Design the foot plate for a ride-on sweeper's brake pedal, 300 a year. It sits on the end of a steel lever 8 mm thick, on a straight edge 40 mm long that lies square to the driver's push, and the driver may stamp on it with 600 N, not always in the middle. Measured from the lever's middle plane, the steering column and a lift rod each leave about 65 mm of room to the side. Soles are dusty and sometimes wet.

A stamp off to one side decides the thickness. With 600 N acting 25 mm from the lever's middle, the plate bends beside the lever with 12.6 Nm. The lever's edge holds it over only 40 mm, and 4 mm of S235 at that width sees 118 MPa, half its yield strength. At 3 mm it would be 210 MPa, close to the yield strength of 235 MPa, and the plate would give more underfoot.

The plate is 56 mm along the pedal and 70 mm across it, so it stays 30 mm clear of the column and the rod. Its corners are rounded to 8 mm.

Six slots, 5 mm wide and 19 long, give the sole edges to hold and let grit and water through. They stop 9.5 mm from the middle on each side, which leaves a solid strip 19 mm wide for the 8 mm lever and a weld along both its sides. Outline and slots are laser cut together, and the plate is powder coated after welding.

CAD program (FreeCAD, mm):

```python
"""Brake pad."""

import FreeCAD as App
import Part
from FreeCAD import Vector

PLATE = 4


def slot(x, y, length, width):
    """Upright slot cutter, length measured between the end centres."""
    r = width / 2
    h = length / 2
    a = Vector(x + r, y - h, -1)
    b = Vector(x + r, y + h, -1)
    c = Vector(x - r, y + h, -1)
    d = Vector(x - r, y - h, -1)
    wire = Part.Wire([
        Part.LineSegment(a, b).toShape(),
        Part.Arc(b, Vector(x, y + h + r, -1), c).toShape(),
        Part.LineSegment(c, d).toShape(),
        Part.Arc(d, Vector(x, y - h - r, -1), a).toShape(),
    ])
    return Part.Face(wire).extrude(Vector(0, 0, PLATE + 2))


pad = Part.makeBox(56, 70, PLATE, Vector(-28, -35, 0))
corners = [e for e in pad.Edges if e.BoundBox.ZLength > PLATE / 2]
pad = pad.makeFillet(8, corners)

slots = [slot(x, y, 14, 5) for x in (-16, 0, 16) for y in (-19, 19)]
result = pad.cut(Part.makeCompound(slots))

Part.show(result)
```
